Between each side of a wound coil and the stator iron of a 325 V servo motor there has to be solid insulation, 144,000 pieces a year in all. The coil sits on a tooth 10 mm wide and 84 mm long, between two flanges 1 mm thick whose outer faces are 31.2 and 46.4 mm from the motor's axis and whose edges stand 8.05 and 12.1 mm from the tooth's middle. The iron begins at 31 mm and at 46.8 mm, and only 0.3 mm is free between the flange edges and the middle of the slot, where the next coil, always of another phase, has the same room. On the outer face of the outer flange stands the coil former's terminal block, 11 mm wide across the tooth's middle; it begins level with the iron's rear end and runs 6.1 mm on to the rear. The piece is put on before the coil goes on its tooth, is later potted in resin, and sees up to 155 °C.

A film is all that fits in 0.3 mm, so this is 0.2 mm PPSU, which stays stiff at 155 °C. It is cut flat on a steel-rule die and folded twice over a hot form into a channel. It leaves 0.1 mm to the slot's middle, and two liners always lie between neighbouring coils.

The legs matter as much as the back. They reach behind both flanges, the inner one to 5.3 mm from the tooth's middle, 0.3 mm short of the iron's side. At the inner flange, a leak from wire to iron must cross the 1 mm flange edge and then run 2.75 mm back under the leg, about 3.7 mm in all.

The outer leg ends farther out, 5.8 mm from the tooth's middle. If it reached as far as the inner one, it would run 0.2 mm into the side of the terminal block past the iron's rear end, which stands 5.5 mm from the tooth's middle, and that could hold the back off the flanges by more than the 0.1 mm left to the slot's middle. Now it clears the block by 0.3 mm, and the way round the outer flange is still about 7.3 mm.

At 91 mm long, the liner stands 3.5 mm past the iron at each end. The legs' corners are rounded to 1 mm.

The model, in CadQuery:

```python
"""Slot liner. A channel over one side of a coil. Its legs lie behind both flanges, so that the way from wire to iron is 3.7 or more; two of them part the phases."""

from math import cos, radians, tan
import cadquery as cq

STACK = 84
STATOR_D = 106
TEETH = 12
TIP_FLAT, YOKE_FLAT, TOOTH_W = 31, 46.8, 10
HALF_PITCH = 180 / TEETH
FORMER_R = 0.3
YOKE_PLAY = 0.2
LINER_T, LINER_L, LINER_FROM = 0.2, STACK + 7, TOOTH_W / 2 + 0.3
LINER_R = 1
BLOCK_W = 11  # the former's terminal block
OUTER_LEG_FROM = BLOCK_W / 2 + 0.3  # the outer leg stays clear of the block
SLOT_GAP = 0.1
FORMER_FROM, FORMER_TO = TIP_FLAT + LINER_T, YOKE_FLAT - YOKE_PLAY - LINER_T


def flange_edge(x):
    """How far a flange reaches toward the slot's middle, at the distance x from the axis."""
    return x * tan(radians(HALF_PITCH)) - (SLOT_GAP + LINER_T) / cos(radians(HALF_PITCH))


def wound_section(grow=0.0):
    """The outline over both flanges of a former, round which the liners are folded, as long as a liner."""
    section = cq.Workplane("XY").polyline(
        [(x, way * flange_edge(x)) for x, way in ((FORMER_FROM, -1), (FORMER_TO, -1), (FORMER_TO, 1), (FORMER_FROM, 1))]
    ).close()
    if grow:
        section = section.offset2D(grow, "intersection")
    return section.extrude(LINER_L / 2, both=True).edges("|Z").fillet(FORMER_R + grow)


liner = (
    wound_section(LINER_T)
    .cut(wound_section())
    .intersect(
        cq.Workplane("XY")
        .box(STATOR_D, STATOR_D, LINER_L + 2, centered=(False, False, True))
        .translate((0, LINER_FROM, 0))
    )
    .cut(cq.Workplane("XY").box(2, 2 * OUTER_LEG_FROM, LINER_L + 2).translate((YOKE_FLAT, 0, 0)))
    .edges("|X")
    .fillet(LINER_R)
)

result = liner
```
